- Closes the motor space of a robot's large joints, holds the rotor's rear bearing, and carries brake, circuit board and cap posts.
- Heights count from its front face, toward the cap; angles from the arm's branch.
- Housing: 143 mm bore with a ledge at 0; three M4 threads at radius 66 mm, at 80°, 180° and 280°, for M4 × 12 screws that reach in 6 mm.
- Bearing: 75 mm outside, from 7 to 14 mm, then a spring washer 1.2 mm high that presses it forward with 40 N.
- Spinning circlip in front: sweeps 83.2 mm, up to height 3.
- Brake bush: 8 mm, pressed in at radius 49 mm, 100°; side load 136 N.
- Posts with 6 mm M3 studs: radii 51 and 66 mm, at 0°, 120° and 240°.
- Heat block: two M3 screws at radius 50.6 mm, 5.5 mm either side of 42°.
- Two cable bundles pass near the rim at ±20°.
- 1,200 a year.

The bearing must run true to the housing's bore, so rim and bearing seat are turned on one part. I use 6061-T6, which also carries heat from the block into the housing.

The plate is 6 mm thick, the length of the posts' studs. Its rim is 142.93 mm, 0.035 mm off the bore on the radius. The bearing lies behind the plate, so a hub with a 3 mm wall rises to 16.4 mm. A lip at its end holds the spring washer. In front, an 85.2 mm recess 3.75 mm deep lets the circlip spin with 1 mm round it and 0.75 mm behind it. This lets the brake reach into the plate's own thickness and shortens the joint.

Two 16 mm notches cut through the rim for the cables, so that wires can be laid in from the side. The remaining holes are drilled and tapped where the neighbours need them.

The model, in build123d:

```python
"""Bearing plate 32, drawn where it sits in the joint: its front face lies at z = 101, with +z toward the cap and +x toward the arm's branch."""

import math
from types import SimpleNamespace as Sizes
from build123d import *

LEAD = 0.5  # lead-in chamfer
EDGE = 0.3  # lead-in on thin walls
CLEAR = {2.5: 2.9, 3: 3.4, 4: 4.5, 5: 5.5, 8: 9}
LARGE_PIN = Sizes(d=4, length=10, proud=4)  # ISO 2338 m6, pressed into a reamed hole
COUPLING_32 = Sizes(r=76, neck=73, spigot=68.5, groove=10.5, front=9, m=4, screw=12, screw_z=-4.6, count=16, pin=LARGE_PIN)
GEAR_32 = Sizes(size=32, flange=147, thick=11, circle=132, m=5, screw=20, body=115, depth=32.5, out=25, length=64.5, bore=36, shaft=44,
                face=97, out_circle=72, out_screw=12, hub=54, hub_circle=45, hub_m=4, ratio=120, rated=178, average=281, peak=459, momentary=892, grams=4360)
MOTOR_32 = Sizes(d=115, stack=25, overhang=6.5, gap_d=87, bore=72, rim=2.8, slots=24, poles=28, torque=4.3, rpm=2400, grams=(549, 370, 367))
OUTPUT_FACE = -2
DISC_THICK = 1.5
DISC_GUARD = Sizes(gap=0.8, wall=1.2, deep=5)  # skirt of the wrist's bearing plate, round the disc and down to the windings
SHIM = 0.5
WAVE_HIGH = 1.5  # brake's wave washer, as fitted
PRELOAD_HIGH = 1.2
PLATE_THICK = 6
PLATE_PLAY = 0.035  # off the radius of its turned rim
PLATE_STEP = 0.5
PLATE_SCREW_ANGLES = (80, 180, 280)
POST_ANGLES = (0, 120, 240)
BRAKE_ANGLE = 100
HUB_WALL = 1.5
MOTOR_HUB = Sizes(pitch=1, thread=4.5, bearing=9, deep=12.5)  # fine thread, tube bearing's front face and pilot, from the shaft's end inward
GAP_SHIM = 1  # under each hub; it is chosen with a depth gauge, so that the magnet ring lies within 0.05 of its gap
MAGNET_THICK = 1
READ_GAP = 1.5  # board to magnet ring; the reader chip takes 1 of it
BOARD_THICK = 1.6
BRACKET_WALL = 1.5
TUBE_PAST_BOARD = 10.5
HEAT_BLOCK = Sizes(angle=42, long=20, thick=3, nose=31.5, post=(41.5, 47), screws=(50.6, 5.5), toe=54.5)  # under the bridge; nose to toe are radii
BUSH_D = 8
BUSH_CUP_D = 10
LARGE_ENCODER = Sizes(reader="iC-MU", pole=1.28, pairs=64, apart=3.6, ring=(20.5, 28))
LARGE_BOARD = Sizes(r=55, hole=14, posts=51, notch_angle=20, notch=8, brake=37, saddle=25, encoder=LARGE_ENCODER,
                    tube=14, bore=10.5, seat=12.5, slim=70, thread=24, bearing=("6805", 37, 7), spanner=15.5, snap=Sizes(thick=1.5, wide=2.3, groove=38, slot=1.6))


def joint_sizes(guarded=False, tie_boss=None, pocket_round=0, **given):
    """A joint's named sizes, with the heights of its stack worked out from them."""
    j = Sizes(guarded=guarded, tie_boss=tie_boss, pocket_round=pocket_round, **given)
    j.r = j.coupling.r
    j.seam = j.tee + j.end
    j.seat = OUTPUT_FACE + j.gear.out
    j.gear_end = j.seat + j.gear.depth
    j.input_end = OUTPUT_FACE + j.gear.length
    j.stack = j.gear_end + 2 + j.motor.overhang
    j.stack_end = j.stack + j.motor.stack
    j.disc = j.stack_end + j.motor.overhang + 2
    j.disc_r = j.pin + 0.5
    j.clip_z = j.disc + DISC_THICK + 2 * SHIM + WAVE_HIGH
    j.plate = j.disc + DISC_THICK + 2
    j.plate_back = j.plate + PLATE_THICK
    j.plate_r = j.chamber - PLATE_STEP
    j.board_z = j.plate_back + j.standoff
    j.board_top = j.board_z + BOARD_THICK
    j.hub_seat = j.board_z - READ_GAP - MAGNET_THICK - HUB_WALL
    j.shaft_end = j.hub_seat - GAP_SHIM
    j.shaft_bore = j.bearing[0] / 2 - HUB_WALL
    j.hub_thread = 2 * j.shaft_bore + MOTOR_HUB.pitch
    j.hub_z = j.shaft_end - MOTOR_HUB.deep
    j.steady_z = j.shaft_end - MOTOR_HUB.bearing
    j.bearing_end = j.shaft_end - 2
    j.bearing_z = j.bearing_end - j.bearing[2]
    j.tube_step = j.board_top + READ_GAP - GAP_SHIM
    j.tube_end = j.board_z + TUBE_PAST_BOARD
    j.post_foot = j.board_top + BRACKET_WALL if j.posts == j.board.posts else j.plate_back
    j.post_lengths = [j.post_high if a == 0 else j.post_low for a in POST_ANGLES]
    j.mouth = j.shoulder + j.coupling.groove  # where the next housing's face stands, along the branch
    return j


SIZE_32 = dict(gear=GEAR_32, motor=MOTOR_32, coupling=COUPLING_32, board=LARGE_BOARD, crown=58, cap_high=11, speed=120,
               chamber=72, bearing=(60, 75, 7), preload=(0.5, 5), brake_seat=70, clip=(2.5, 67, 2.65, 8.1, 6.6), washer=(82, 1, 620, 5), pin=49, tooth=8, shaft_wall=3, skirt=7,
               standoff=15, posts=66, plate_m=4, plate_circle=66, pocket_from=20)
BASE_JOINT = joint_sizes(tee=83, end=73, branch=75, shoulder=91.5, blend=14, post_high=60, post_low=40, tie_boss=(58, -34, 80), pocket_round=20, **SIZE_32)


def polar(r, angle, z=0):
    return Vector(r * math.cos(math.radians(angle)), r * math.sin(math.radians(angle)), z)


def contour(corners):
    """Lines (a, b) and arcs (a, b, middle, radius) through corners (r, z); a third number rounds the corner, or chamfers it if negative."""
    cuts = []
    for before, here, after in zip(corners[-1:] + corners[:-1], corners, corners[1:] + corners[:1]):
        p, size = Vector(here[:2]), here[2] if len(here) > 2 else 0
        u, v = (Vector(before[:2]) - p).normalized(), (Vector(after[:2]) - p).normalized()
        half = math.radians(u.get_angle(v)) / 2
        back = size / math.tan(half) if size > 0 else -size
        middle = p + (u + v).normalized() * (size / math.sin(half) - size) if size > 0 else None
        cuts.append((p + u * back, p + v * back, middle, size))
    edges = []
    for (a, b, middle, size), following in zip(cuts, cuts[1:] + cuts[:1]):
        if size:
            edges.append((a, b, middle, size) if size > 0 else (a, b))
        if (following[0] - b).length > 1e-6:
            edges.append((b, following[0]))
    return edges


def half_section(corners, plane=Plane.XZ):
    """The sketch of a turned piece."""
    with BuildSketch(plane) as section:
        with BuildLine():
            for a, b, *arc in contour(corners):
                ThreePointArc(a, arc[0], b) if arc else Line(a, b)
        make_face()
    return section.sketch


def guard_radii(j):
    return j.disc_r + DISC_GUARD.gap, j.disc_r + DISC_GUARD.gap + DISC_GUARD.wall


def bearing_plate_section(j):
    seat, rim, lip = j.bearing[1] / 2 + 0.01, j.plate_r - PLATE_PLAY, j.bearing_end + PRELOAD_HIGH
    recess, deep = j.clip[1] / 2 + j.clip[3] + 1, j.clip_z + j.clip[0] + 0.75
    (inner, outer), hem = guard_radii(j), j.plate - DISC_GUARD.deep
    guard = [(inner, j.plate), (inner, hem, -EDGE), (outer, hem, -EDGE), (outer, j.plate)] if j.guarded else []
    return [(recess, j.plate, -EDGE), *guard, (rim, j.plate, -LEAD), (rim, j.plate_back, -EDGE), (seat + 3, j.plate_back), (seat + 3, lip + 1.2, -EDGE),
            (seat - 2, lip + 1.2, -LEAD), (seat - 2, lip), (seat, lip), (seat, deep, -EDGE), (recess, deep)]


def cable_notches(j):
    """Middles of the two notches in the bearing plate: motor leads, then bus. They end outside the disc's guard."""
    r = guard_radii(j)[1] + EDGE + j.board.notch if j.guarded else j.chamber - j.board.notch / 2
    return [polar(r, side * j.board.notch_angle, j.plate) for side in (1, -1)]


def heat_screw_spots(z, angle=HEAT_BLOCK.angle):
    r, aside = HEAT_BLOCK.screws
    return [polar(r, angle, z) + polar(side * aside, angle + 90) for side in (-1, 1)]


j = BASE_JOINT

with BuildPart() as plate:
    revolve(half_section(bearing_plate_section(j)), Axis.Z)
    if j.guarded:  # the guard is open at the brake's bush, where the housing's wall stands behind it
        with Locations(polar(j.pin, BRAKE_ANGLE, j.plate)):
            Cylinder(BUSH_CUP_D / 2, DISC_GUARD.deep, align=(Align.CENTER, Align.CENTER, Align.MAX), mode=Mode.SUBTRACT)
    with Locations(*cable_notches(j)):
        Hole(j.board.notch)
    with Locations(*[polar(j.plate_circle, a, j.plate) for a in PLATE_SCREW_ANGLES]):
        Hole(CLEAR[j.plate_m] / 2)
    with Locations(*[polar(r, a, j.plate) for r in {j.posts, j.board.posts} for a in POST_ANGLES]):
        Hole(3 / 2)
    with Locations(polar(j.pin, BRAKE_ANGLE, j.plate)):
        Hole(BUSH_D / 2)
    if j.board is LARGE_BOARD:
        with Locations(*heat_screw_spots(j.plate)):
            Hole(3 / 2)

result = plate.part
```
